A rotary valve seals because disc springs press its rotor on the stator. This part sets that load, 1,450 N, and a fitter must be able to adjust it with the valve mounted.

The valve body has an M22 x 1 thread, 16 mm deep from its rear face, which is the datum. Two opposed disc springs, 20 mm outside and 10.2 inside, end 14.1 mm inside the face when loaded; each is then pressed from 1.55 to 1.2 mm. A stainless shaft of 9.96 mm passes through the middle, turns 60° to and fro, and needs a guide near this end, where a belt pulls it sideways with 100 N. Behind the body comes a mounting plate, 3 to 6.4 mm back, with a 16.3 mm hole that should be centred on the valve. Two M4 socket screws hold it to the body, 15.5 mm either side of the axis; their heads, 7 mm across, stand out to 10.4 mm back. A pulley starts 25 mm back. One per valve, 800 valves a year.

Three jobs meet here: loading the springs, guiding the shaft and centring the mounting plate. One turned piece does all three, and since thread, bore and neck are cut in one chucking, they share an axis.

Because the shaft turns in it under belt pull, I use bronze, CuSn12, with a reamed 10 mm bore. The bore runs the full 30 mm, so it guides the shaft without a separate bush.

The M22 x 1 thread is 11 mm long. The two springs give 0.7 mm together, so the load builds up over 0.7 of a turn, on average about 6 N for each degree. That is fine enough to set by hand.

A 16 mm neck reaches 16 mm behind the body. It passes through the plate's hole and centres it. Its last 5 mm carry flats 14 mm across, for a spanner with the valve in place. The heads of the plate's screws, only 12 mm from the axis at their nearest, block its jaws up to 10.4 mm back, so a neck of 12 mm would leave it 1.6 mm to grip. These flats lie 11 to 16 mm back; they clear the heads over their full length, and the pulley is still 9 mm away.

The part in CadQuery (millimetres):

```python
"""Pressure nut."""

import cadquery as cq

NUT_FLATS = (14, 5)  # behind the heads of the plate's screws
DISC_H = 1.2
PRESSURE_NUT = [(8, -16), (8, 3), (10.3, 3), (11, 3.7), (11, 16.5 - 2 * DISC_H)]


def turned(outside, inside):
    """A piece about z; inside is a bore's diameter."""
    bore = [(inside / 2, outside[-1][1]), (inside / 2, outside[0][1])]
    return cq.Workplane("XZ").polyline(outside + bore).close().revolve(360, (0, 0, 0), (0, 1, 0))


def spanner_flats(z, across, length):
    x = across / 2 + 5
    return cq.Workplane("XY", origin=(0, 0, z)).pushPoints([(-x, 0), (x, 0)]).rect(10, 20).extrude(length)


result = turned(PRESSURE_NUT, 10).cut(spanner_flats(PRESSURE_NUT[0][1], *NUT_FLATS))
```
